The moving table of a stamping press carries a lid holder and an ink pad on four pillars. Measured from its front edge and centreline, the pillars' M5 threads stand at x = ±30 and y = 30, 50, 163 and 183 mm. Below, at x = ±10, it takes M5 screws for two skids (y = 48 and 204) and a wheel plate (y = 112 and 176), all of which need a flat underside. On top, at x = ±30 and y = 10, it takes M5 screws for two gussets, which brace the front pillars and fill the first 20 mm. The die presses with 295 N at y = 48 or y = 173, and the skids pass this on. A drive fork fits the rear end with two M5 screws at x = ±10. With the table fully forward, the drive cylinder's nose ends at y = 241, and the rod's nut reaches 9 mm ahead of the table's rear end. A key passes vertically at x = −16.8, y = 127. 100 a year.

All the screw lines lie at x = ±10 and ±30, which is the slot pattern of a 20 × 80 mm V-slot extrusion. In 6063 it gives skids, wheel plate and gussets their fixing without drilling.

The length is 255 mm. The rod's nut then stops at y = 246 when the table is forward, 5 mm clear of the cylinder's nose.

The pillars' screws come from below through eight 5.5 mm holes, counterbored 10 mm wide and 6.5 mm deep, so that their heads stay inside the slots. At the rear, the two inner core holes are tapped M5, 14 mm deep, for the fork. An 8 mm hole lets the key through.

Pressing at y = 173 between the skids bends the table by 295 × 125 × 31 / 156 = 7,330 N·mm. The slot lips alone, about 80 mm² above and below and 18 mm apart, hold this at 5 MPa.

The part in CadQuery (millimetres):

```python
"""Table."""

import cadquery as cq

SIDES = (-1, 1)
CLEAR = {2.5: 2.9, 3: 3.4, 4: 4.5, 5: 5.5}
CELL, CORE_HOLE, PROFILE_R = 20, 4.2, 0.5
SLOT_MOUTH, SLOT_NECK, SLOT_WIDE, SLOT_FLOOR = 9.2, 6.2, 11, 5.6
LIP, SLOT_DEPTH, SLOT_LINE = 1.8, 6.1, 0.3
VOID = [(6.1, 2.8), (2.7, 6.2), (2.7, 8.2)]  # a quarter of the hollow between two cells
SLOT_SEAT_D, SLOT_SEAT = 10, 6.5  # counterbore that sinks a cap screw into a slot
GUSSET = 20
RAIL_X = 30
POST_Y = 200
BEAM_FRONT = POST_Y
BODY_D = 32
STAMP_Y = BEAM_FRONT - BODY_D / 2
SHUTTLE_STROKE, SHUTTLE_OUT = 125, 89
TABLE_FRONT = 100
TABLE_L = 255
NEST_Y = STAMP_Y - (SHUTTLE_STROKE - SHUTTLE_OUT)
PAD_Y = NEST_Y + SHUTTLE_STROKE
CORE_TAP = 14
RISER_YS = (TABLE_FRONT + GUSSET + CELL, PAD_Y)
RISER_CORES = [[(s * RAIL_X, y + t * CELL / 2) for s in SIDES for t in SIDES] for y in RISER_YS]
BAND_SCREW_X = -16.8
KEY_HOLE_D, KEY_HOLE_Y = 8, 227  # for the key; this y is the press's, in which the table's front edge lies at TABLE_FRONT


def v_slot(cells):
    """Section of a V-slot extrusion, its cells in a row along x."""
    top = CELL / 2
    floor = top - SLOT_DEPTH
    flank = [(SLOT_LINE, floor), (SLOT_FLOOR / 2, floor), (SLOT_WIDE / 2, floor + (SLOT_WIDE - SLOT_FLOOR) / 2), (SLOT_WIDE / 2, top - LIP),
             (SLOT_NECK / 2, top - LIP), (SLOT_NECK / 2, top - (SLOT_MOUTH - SLOT_NECK) / 2), (SLOT_MOUTH / 2, top)]
    slot = [(0, floor - SLOT_LINE), *flank, *[(-x, y) for x, y in reversed(flank)]]
    upper = VOID + [(-x, y) for x, y in reversed(VOID)]
    hollow = upper + [(-x, -y) for x, y in upper]
    middles = [(k - (cells - 1) / 2) * CELL for k in range(cells)]
    turns = [(x, turn) for x in middles for turn in (0, 180)] + [(middles[0], 90), (middles[-1], -90)]
    return (
        cq.Sketch()
        .rect(cells * CELL, CELL)
        .vertices()
        .fillet(PROFILE_R)
        .reset()
        .push([cq.Location(cq.Vector(x, 0, 0), cq.Vector(0, 0, 1), turn) for x, turn in turns])
        .polygon([*slot, slot[0]], mode="s")
        .reset()
        .push([(x, 0) for x in middles])
        .circle(CORE_HOLE / 2, mode="s")
        .reset()
        .push([(x + CELL / 2, 0) for x in middles[:-1]])
        .polygon([*hollow, hollow[0]], mode="s")
        .reset()
    )


riser_screws = [(x, y - TABLE_FRONT) for cores in RISER_CORES for x, y in cores]

table = cq.Workplane("XZ", origin=(0, 0, CELL / 2)).placeSketch(v_slot(4)).extrude(-TABLE_L)
table = table.cut(cq.Workplane("XY").pushPoints(riser_screws).circle(CLEAR[5] / 2).extrude(CELL))
table = table.cut(cq.Workplane("XY").pushPoints(riser_screws).circle(SLOT_SEAT_D / 2).extrude(SLOT_SEAT))
table = table.cut(
    cq.Workplane("XZ", origin=(0, TABLE_L, CELL / 2))
    .pushPoints([(s * CELL / 2, 0) for s in SIDES])
    .circle(5 / 2)
    .extrude(CORE_TAP)
)
table = table.cut(
    cq.Workplane("XY").center(BAND_SCREW_X, KEY_HOLE_Y - TABLE_FRONT).circle(KEY_HOLE_D / 2).extrude(CELL)
)

result = table
```
